A survey camera of up to 0.9 kg hangs its lens through the plate I'd like you to design. The plate rests on four rubber buffers inside a drone, and crews lift plate and camera out together from above.

From the lens axis: the buffers are at ±55 mm across and ±41 mm along. They are 10 mm in diameter with an M3 thread in the top. The camera has four M3 holes at ±34 across and ±25 along. Its lens is up to 55 mm in diameter and must pass with a few millimetres to spare. 

The hardest pull is 3.8 g, or 34 N downwards. It works indoors, as far as weather goes, but at up to 45 °C. Make it light; we build 300 a year.

All the interfaces lie in one plane, so this is a flat plate, routed from 1.5 mm phenolic laminate.

The lens hole is 64 mm. That leaves 4.5 mm all round a 55 mm lens. The rim is still 10 mm wide at the sides and 7 mm at front and back. Eight 3.2 mm holes take the camera's and the buffers' screws.

Four ears reach out to the buffers, and the plate is cut back between them to save mass. Each ear ends 5 mm beyond its hole's centre, which just covers the 10 mm buffer. Overall it measures 120 × 92 mm.

At 3.8 g each ear carries 34 / 4 = 8.5 N. The nearest camera screw is 26 mm from the buffer, so the bending is 8.5 × 26 = 221 N·mm. On about 27 mm of net width that gives 22 MPa, which the laminate should bear. Corners are rounded to 4 mm.

The model, in CadQuery:

```python
"""Payload plate."""

import cadquery as cq

PLATE = 1.5
PAYLOAD_HALF = 39
LENS_D = 64
CAMERA_HOLES = [(x, y) for x in (-34, 34) for y in (-25, 25)]
BUFFER_X = 55
BUFFER_Y = 41
BUFFER_D = 10
BUFFERS = [(x, y) for x in (-BUFFER_X, BUFFER_X) for y in (-BUFFER_Y, BUFFER_Y)]
M3_HOLE = 3.2


def whole(half):
    """An outline from its half on the +x side."""
    return half + [(-x, y) for x, y in reversed(half)]


ear_x, ear_y = BUFFER_X + BUFFER_D / 2, BUFFER_Y + BUFFER_D / 2
front = [(30, -PAYLOAD_HALF), (BUFFER_X - 6, -ear_y), (ear_x, -ear_y), (ear_x, 6 - BUFFER_Y), (42, -18)]
plate = (
    cq.Workplane("XY")
    .polyline(whole(front + [(x, -y) for x, y in reversed(front)]))
    .close()
    .extrude(PLATE)
    .edges("|Z")
    .fillet(4)
    .faces(">Z")
    .workplane(origin=(0, 0, PLATE))
    .pushPoints(BUFFERS + CAMERA_HOLES)
    .hole(M3_HOLE)
    .faces(">Z")
    .workplane(origin=(0, 0, PLATE))
    .hole(LENS_D)
)

result = plate
```
